The nose of a quadcopter's main deck is a 3 mm plate, exposed to knocks from the ground and branches. It needs reinforcing from below.

- Fixing: the two M3 × 12 screws that already pass up through the deck at x = 87.7, y = ±15.6 (mm from the craft's centre, x forward). They must still enter the posts above by at least 6 mm.
- The deck's nose reaches about x = 103 and is about 40 wide. The added part must protect its front edge without standing out beyond it.
- Knocks of 30 N from ahead or below.
- Mass counts, since it sits at the far end of the craft.
- 3,000 a year, for outdoor use.

The screws settle the thickness: 12 − 3 − 6 leaves at most 3 mm. I take 2.5 mm sheet, which gives 6.5 mm of thread and makes the nose 5.5 mm thick in all.

The front and side edges repeat the deck's own outline, so both edges take a knock together and nothing stands proud. Behind the screws the part ends in a shallow notch, because only the nose needs cover. Two windows take out mass and leave a rim and a central bar 2.6 mm wide.

It is drilled and routed flat, with 3.2 mm screw holes. Carbon-epoxy is the material for flight. The parts list names phenolic laminate instead, for which the frame's rated loads do not hold: that entry must be changed to carbon-epoxy sheet before the part is made, and a part in laminate must not fly.

CAD program (OpenSCAD, mm):

```openscad
// Nose doubler.

$fn = 96;

NOSE_T = 2.5; // sheet thickness
M3_HOLE = 3.2;
FRONT_POST = [87.7, 15.6];
NOSE_EDGE = [[100.7, 0, 15], [100, 5.5, 1.5], [103, 9.7, 1.2], [99, 16.5, 10], [86.5, 21, 6], [79.8, 16, 1.5]];
DOUBLER_REAR = [[79.5, 11.5, 2], [85.3, 0, 3]];
DOUBLER_WINDOW = [[87.3, 1.3, 1.2], [96, 1.3, 1.2], [95.7, 4.3, 2], [91, 7.7, 5], [85.8, 9.3, 1.2]];

eps = 0.01;

// The -y side of an edge, in the order that carries it on.
function mirrored_y(corners) = [
    for (i = [len(corners) - 1 : -1 : 0])
        let (c = corners[i])
        if (c[1] != 0) [c[0], -c[1], c[2]]
];

function xy(corner) = [corner[0], corner[1]];
function unit(v) = v / norm(v);

// The arc of radius r that rounds corner p between its neighbours a and b.
function corner_arc(a, p, b, r) =
    let (
        u = unit(a - p),
        v = unit(b - p),
        half = acos(u * v) / 2,
        centre = p + unit(u + v) * r / sin(half),
        start = p + u * r / tan(half) - centre,
        from = atan2(start[1], start[0]),
        sweep = (180 - 2 * half) * sign(cross(v, u)),
        steps = max(2, ceil($fn * abs(sweep) / 360))
    )
    [for (i = [0 : steps]) centre + r * [cos(from + sweep * i / steps), sin(from + sweep * i / steps)]];

// The area inside corners [x, y, radius], which run anticlockwise.
module outline(corners) {
    n = len(corners);
    polygon([
        for (i = [0 : n - 1])
            each corner_arc(
                xy(corners[(i + n - 1) % n]),
                xy(corners[i]),
                xy(corners[(i + 1) % n]),
                corners[i][2]
            )
    ]);
}

module symmetric(corners) {
    outline(concat(corners, mirrored_y(corners)));
}

difference() {
    linear_extrude(NOSE_T)
        symmetric(concat(NOSE_EDGE, DOUBLER_REAR));

    for (window = [DOUBLER_WINDOW, mirrored_y(DOUBLER_WINDOW)])
        translate([0, 0, -eps])
            linear_extrude(NOSE_T + 2 * eps)
                outline(window);

    for (side = [-1, 1])
        translate([FRONT_POST[0], side * FRONT_POST[1], -eps])
            cylinder(d = M3_HOLE, h = NOSE_T + 2 * eps);
}
```
